- Links a lathe's drawbar to a chuck's plunger. Turning it from the front, with a hexagon key, sets where the jaws' stroke falls.
- Datum: the floor of the plunger's pocket. The pocket is 32 mm across and 30 mm deep. A 24 mm bore runs on for 44 mm to the plunger's rear face; a 1 mm chamfer at its mouth, in the pocket's floor, leaves room for a fillet under the screw's head.
- Behind that face sits a retaining nut, M20 x 2.5 and 25 mm high, tightened on the screw to 150 N·m. The screw must still turn, with 0.15 to 0.45 mm of end play.
- Drawbar: M20 x 2.5 internal thread; at least 35 mm of thread free beyond the nut.
- A 5 mm ball, 33 mm behind the datum, presses on the screw with about 19 N. It must hold the setting in steps of 0.5 mm or less along the drawbar.
- Load: 28 kN, pull and push.
- Yearly need: 500.

The nut needs a shoulder to lock against while the screw stays free to turn. So a 23.7 mm shank, 44.3 mm long, runs through the 44 mm bore and leaves 0.3 mm of end play. The screw measures 110 mm under its head, which leaves 40.7 mm of thread beyond the nut.

It is 42CrMo4, turned and threaded, broached, tempered to 32 HRC and blackened. The weakest section is the 16.4 mm thread relief, 211 mm². The pull alone gives 133 MPa there. With about 37 kN from tightening the nut, the tension there reaches 310 MPa at most.

The 31 x 20 mm head fits the pocket and holds a 17 mm hexagon socket, 11 mm deep, with a drilled space beneath for the broach's chips. Six dimples round the shank catch the ball every 60°, or 0.42 mm of drawbar thread.

The model, in build123d:

```python
"""Draw screw."""

from math import radians, tan
from build123d import *

CHAMFER = 1
FILLET = 0.8
GAP = 0.5
BOSS_END = -74
POCKET_D, POCKET_DEPTH, SHANK_BORE = 32, 30, 24
HEAD_D, HEAD_H, SHANK_D, END_PLAY = POCKET_D - 2 * GAP, 20, SHANK_BORE - 0.3, 0.3
DRAW_M = 20
DRAW_L = 110
RELIEF_D = 16.4
RELIEF_L = 5
SOCKET_AF, SOCKET_DEPTH, PILOT_D, PILOT_DEPTH = 17, 11, 17.5, 14
DETENT_Z = -63
DIMPLES = 6
DIMPLE_D = 3.5
DIMPLE_DEPTH = 1.5
SHANK_L = -BOSS_END - POCKET_DEPTH + END_PLAY
UP, DOWN = (Align.CENTER, Align.CENTER, Align.MIN), (Align.CENTER, Align.CENTER, Align.MAX)


def drill_hole(d, depth, thread=0, thread_depth=0, mouth=0):
    """The room of a drilled hole with its point, thread and countersink, down from z = 0."""
    with BuildPart() as hole:
        Cylinder(d / 2, depth, align=DOWN)
        with Locations((0, 0, -depth)):
            Cone(0, d / 2, d / 2 * tan(radians(31)), align=DOWN)
        if thread:
            Cylinder(thread / 2, thread_depth, align=DOWN)
        if mouth:
            Cone(0, mouth / 2, mouth / 2, align=DOWN)
    return hole.part


with BuildPart() as screw:
    Cylinder(HEAD_D / 2, HEAD_H, align=UP)
    chamfer(screw.edges().group_by(Axis.Z)[-1], CHAMFER)
    Cylinder(SHANK_D / 2, SHANK_L, align=DOWN)
    fillet(screw.edges().group_by(Axis.Z)[2].sort_by(SortBy.RADIUS)[0], FILLET)
    Cylinder(RELIEF_D / 2, DRAW_L, align=DOWN)
    with Locations((0, 0, -SHANK_L - RELIEF_L)):
        Cylinder(DRAW_M / 2, DRAW_L - SHANK_L - RELIEF_L, align=DOWN)
    chamfer(screw.edges().group_by(Axis.Z)[0], (DRAW_M - RELIEF_D) / 2)
    with Locations((0, 0, HEAD_H)):
        add(drill_hole(PILOT_D, PILOT_DEPTH), mode=Mode.SUBTRACT)
    with BuildSketch(Plane.XY.offset(HEAD_H)):
        RegularPolygon(SOCKET_AF / 2, 6, major_radius=False)
    extrude(amount=-SOCKET_DEPTH, mode=Mode.SUBTRACT)
    with Locations((0, 0, DETENT_Z + POCKET_DEPTH)), PolarLocations(SHANK_D / 2, DIMPLES, 90), Locations(Rot(Y=90)):
        add(drill_hole(DIMPLE_D, DIMPLE_DEPTH), mode=Mode.SUBTRACT)

result = screw.part
```
